Wheel body for a small robot car, in yellow, with one sample each in red and black. z runs from the tyre's middle, plus being outward; mm.

- Shaft: 5.4 diameter, 3.7 over two flats, from a shoulder at -17.1 to its end at -9.6. The wheel must push on by hand and stay on in shipping.
- Gearbox face at -18.6. Screw heads reach -13.7, between 19 and 25 from the axis.
- Tyre: hollow rubber, 67 across and 26 wide. On each side a bead 1.3 thick, with a bore of 48.5, sits between 10.2 and 11.5 from the middle. Beyond the bead the tyre's bore is 52. It is held without glue.
- Load 3.2 N at the tyre; 0.078 N m at stall; drops in the parcel.
- Shaft and mouldings may stray by 0.1.
- The outer face is what buyers see.
- 40,000 a year.

ABS gives a glossy face in any colour from one mould, and is tough enough for a dropped parcel.

The rim is 52 mm across and 25 mm wide. Near each edge a lip and a rib, both 1 mm high, form a groove 1.4 mm wide for the bead. Its floor is 50 mm across, so the tyre grips with 3% of stretch. The grooves need two slides in the mould.

The gearbox's screw heads stop the barrel, which ends at -12.5. Only the 9.6 mm hub goes further, to -16.5, and takes 6.9 mm of shaft. In its socket four ribs, 0.1 mm tight on the flats, crush as it goes on, and two narrow lands centre it. The ribs take up 0.1 mm of error on the tight side. On the loose side the same error leaves them no grip, and the wheel can come off in shipping. So if either shaft or socket strays that far to the loose side, or both stray to the tight side, the socket must be corrected in the mould.

Five spokes join hub and barrel. They are hollowed from behind to about 1.1 mm at the flanks and 1.6 mm at the face, so that the face doesn't sink and the wheel stays light. The dish, cap and dimples in the face are styling.

CAD program (build123d, mm):

```python
"""Rim."""

from math import atan2, cos, hypot, pi, radians, sin, tan
from build123d import *

DRAFT = 0.6  # degrees, on moulded walls
SLIP = 0.1  # locating fits in mouldings
SNUG = 0.04  # on the round faces that centre a push fit; half of it in hard plastics
CRUSH_RIB_D, CRUSH_RIB_PITCH, CRUSH = 0.8, 2, 0.1  # the ribs are so much tight over the shaft's flats
LEAD_IN = 0.3
ROOT_R = 0.35  # inside corners of mouldings
GEARBOX_X = 26
CASE_W = 18.8
END_PLAY = 0.1  # of each bead in its groove
SHAFT_D, SHAFT_FLATS, SHAFT_OUT = 5.4, 3.7, 9  # TT gearmotor's double-D output shaft
SHAFT_END = CASE_W / 2 + SHAFT_OUT
WHEEL_X = 54
BEAD_Z = 10.2
RIM_D, RIM_W, RIM_LIP = 52, 25, 1
RIM_SEAT_R, RIM_BORE_R, RIM_MOUTH = 25, 23.8, 0.6
RIM_STEP, RIM_WELL_R = (24.4, 0.4), 23.2
RIM_RING = (25.2, 0.5, 0.15)  # a fine groove round the lip's face: radius, width, depth
RIM_BLEND = 0.4  # on the edges of spokes, dish and cap
LEDGE_R, LEDGE_Z, FACE_BACK_Z = 20.4, (8.6, 7.2), 6
SPOKES = 5
SPOKE_TIP, SPOKE_ROOT = (22.5, 5.8), (12, 9.8)  # radius, width
SPOKE_FLAT_R, SPOKE_DROP, WINDOW_CORNER_R = 13, 2, 4.4
SPOKE_WALL, FACE_WALL, SPOKE_POCKET = 1.1, 1.6, 22  # the flanks and dish, the face, and the reach of the pocket behind them
DIMPLE_R, DIMPLE_D, DIMPLE_DEPTH = 13.2, 1.6, 0.35
DISH_R, DISH_DEPTH = (9.2, 7.3), 5
CAP_BOSS_R, CAP_BOSS_H, CAP_BOSS_DOME = 4.6, 2.6, 0.6
DISH_RIB = (6.2, 1.4, 0.9, 0.6)  # radius, length, width, height
HUB_D, HUB_END_Z = 9.6, -16.5
HUB_CORE_D = 3.5
SOCKET_DEPTH = GEARBOX_X + SHAFT_END - WHEEL_X - HUB_END_Z
UP = (Align.CENTER, Align.CENTER, Align.MIN)
DOWN = (Align.CENTER, Align.CENTER, Align.MAX)


def lean(height):
    """What a drafted wall leans in over its height."""
    return height * tan(radians(DRAFT))


def polar(radius, angle):
    return radius * cos(angle), radius * sin(angle)


def flatted(diameter, flats, plane=Plane.XY):
    """A circle with two flats, which face y."""
    with BuildSketch(plane) as outline:
        Circle(diameter / 2)
        Rectangle(diameter + 1, flats, mode=Mode.INTERSECT)
    return outline.sketch


def shaft_socket(z, depth):
    """The socket for the double-D shaft, from z upward: a slip fit in which four crush ribs grip the flats, and a narrow land on each round side centres."""
    with BuildPart() as socket:
        extrude(flatted(SHAFT_D + SLIP, SHAFT_FLATS + SLIP, Plane.XY.offset(z)), depth)
        with BuildSketch(Plane.XY.offset(z)):
            Rectangle(SHAFT_D + 1, CRUSH_RIB_D)
            Circle((SHAFT_D - SNUG / 2) / 2, mode=Mode.SUBTRACT)
            with GridLocations(CRUSH_RIB_PITCH, SHAFT_FLATS - CRUSH + CRUSH_RIB_D, 2, 2):
                Circle(CRUSH_RIB_D / 2)
        extrude(amount=depth, mode=Mode.SUBTRACT)
        extrude(flatted(SHAFT_D + LEAD_IN, SHAFT_FLATS + LEAD_IN, Plane.XY.offset(z)), 2 * LEAD_IN, taper=25)
    return socket.part


def spoke_half_width(radius, inset):
    (tip_r, tip_w), (root_r, root_w) = SPOKE_TIP, SPOKE_ROOT
    return (root_w + (tip_w - root_w) * (radius - root_r) / (tip_r - root_r)) / 2 - inset


def spoke_star(reach, inset=0):
    """The five spokes, which narrow outward and meet in round corners."""
    step = 2 * pi / SPOKES
    slope = spoke_half_width(0, inset) - spoke_half_width(1, inset)
    crotch = spoke_half_width(0, inset) / (sin(step / 2) + slope * cos(step / 2))
    tip, spread = hypot(reach, spoke_half_width(reach, inset)), atan2(spoke_half_width(reach, inset), reach)
    with BuildSketch(Plane.XY.offset(FACE_BACK_Z)) as star:
        Polygon(*[point for k in range(SPOKES) for point in (polar(tip, k * step - spread), polar(tip, k * step + spread), polar(crotch, (k + 0.5) * step))], align=None)
        fillet(star.vertices().filter_by(lambda v: hypot(v.X, v.Y) < crotch + 1), WINDOW_CORNER_R + inset)
    return star.sketch


half, lip_r, lip_z = RIM_W / 2, RIM_D / 2, RIM_W / 2 - RIM_LIP
dish_z, rib_z = half - DISH_DEPTH, BEAD_Z - END_PLAY
with BuildPart() as spokes:
    extrude(spoke_star(RIM_STEP[0]), half, taper=2 * DRAFT)
    with BuildSketch(Plane.XZ) as face:  # their crowned face, with the dish and the cap in its middle
        with BuildLine():
            cap = (CAP_BOSS_R - LEAD_IN, dish_z + CAP_BOSS_H)
            tip = (SPOKE_TIP[0], half - SPOKE_DROP)
            TangentArc((0, cap[1] + CAP_BOSS_DOME), cap, tangent=(1, 0))
            Polyline(cap, (CAP_BOSS_R, dish_z), (DISH_R[1], dish_z), (DISH_R[0], half), (SPOKE_FLAT_R, half))
            TangentArc((SPOKE_FLAT_R, half), tip, tangent=(1, 0))
            Polyline(tip, (RIM_BORE_R, LEDGE_Z[0]), (RIM_BORE_R, FACE_BACK_Z), (0, FACE_BACK_Z), (0, cap[1] + CAP_BOSS_DOME))
        make_face()
        fillet(face.vertices().filter_by(lambda v: 0 < v.X < SPOKE_FLAT_R - 1), RIM_BLEND)
    revolve(axis=Axis.Z, mode=Mode.INTERSECT)
    flanks = spokes.faces().filter_by(lambda f: 0 < f.normal_at().Z < 0.1 and hypot(f.center().X, f.center().Y) > DISH_R[0])
    fillet([edge for flank in flanks for edge in flank.edges() if edge.bounding_box().min.Z > tip[1] - SLIP], RIM_BLEND)
with BuildPart() as pocket:  # hollows the spokes from behind, round the dish
    extrude(spoke_star(SPOKE_POCKET, SPOKE_WALL), half - FACE_BACK_Z, taper=2 * DRAFT)
    with BuildSketch(Plane.XZ):
        with BuildLine():
            roof = half - FACE_WALL
            TangentArc((SPOKE_FLAT_R, roof), (tip[0], tip[1] - FACE_WALL), tangent=(1, 0))
            Polyline((tip[0], tip[1] - FACE_WALL), (tip[0], FACE_BACK_Z), (DISH_R[1] + SPOKE_WALL, FACE_BACK_Z), (DISH_R[0] + SPOKE_WALL, roof), (SPOKE_FLAT_R, roof))
        make_face()
    revolve(axis=Axis.Z, mode=Mode.INTERSECT)
with BuildPart() as rim:
    with BuildSketch(Plane.XZ):  # barrel: a lip and a rib make the groove for each bead
        groove = [(lip_r, half), (lip_r, lip_z), (RIM_SEAT_R, lip_z), (RIM_SEAT_R, rib_z), (lip_r, rib_z), (lip_r, rib_z - RIM_LIP), (RIM_SEAT_R, rib_z - RIM_LIP)]
        Polygon(
            *[(r, -z) for r, z in groove], *reversed(groove),
            (RIM_STEP[0], half), (RIM_STEP[0] - LEAD_IN, half - RIM_STEP[1]), (RIM_WELL_R + LEAD_IN, half - RIM_STEP[1]), (RIM_WELL_R, LEDGE_Z[0]),
            (LEDGE_R, LEDGE_Z[1]), (LEDGE_R, FACE_BACK_Z), (RIM_BORE_R - lean(half + FACE_BACK_Z), FACE_BACK_Z), (RIM_BORE_R, RIM_MOUTH - half), (RIM_BORE_R + RIM_MOUTH, -half),
            align=None,
        )
        with Locations((RIM_RING[0], half)):
            Polygon((-RIM_RING[1] / 2, 0), (0, -RIM_RING[2]), (RIM_RING[1] / 2, 0), align=None, mode=Mode.SUBTRACT)
    revolve(axis=Axis.Z)
    add(spokes.part)
    add(pocket.part, mode=Mode.SUBTRACT)
    with Locations((0, 0, half)):
        with PolarLocations(DIMPLE_R, SPOKES):
            Cone(DIMPLE_D / 4, DIMPLE_D / 2, DIMPLE_DEPTH, align=DOWN, mode=Mode.SUBTRACT)
    with Locations((0, 0, dish_z)):
        with PolarLocations(DISH_RIB[0], 4):
            Box(*DISH_RIB[1:], align=UP)
    with Locations((0, 0, HUB_END_Z)):
        Cone(HUB_D / 2, HUB_D / 2 + lean(FACE_BACK_Z - HUB_END_Z), FACE_BACK_Z - HUB_END_Z, align=UP)
    chamfer(rim.edges().group_by(Axis.Z)[0], LEAD_IN)
    fillet(rim.edges().filter_by(GeomType.CIRCLE).filter_by_position(Axis.Z, FACE_BACK_Z - SLIP, FACE_BACK_Z + SLIP).sort_by(SortBy.RADIUS).filter_by(lambda edge: edge.is_closed)[0], 2 * ROOT_R)
    add(shaft_socket(HUB_END_Z, SOCKET_DEPTH), mode=Mode.SUBTRACT)
    with BuildSketch(Plane.XY.offset(HUB_END_Z + SOCKET_DEPTH)):
        Circle(HUB_CORE_D / 2)
    extrude(amount=dish_z + CAP_BOSS_H / 2 - HUB_END_Z - SOCKET_DEPTH, taper=DRAFT, mode=Mode.SUBTRACT)

result = rim.part
```
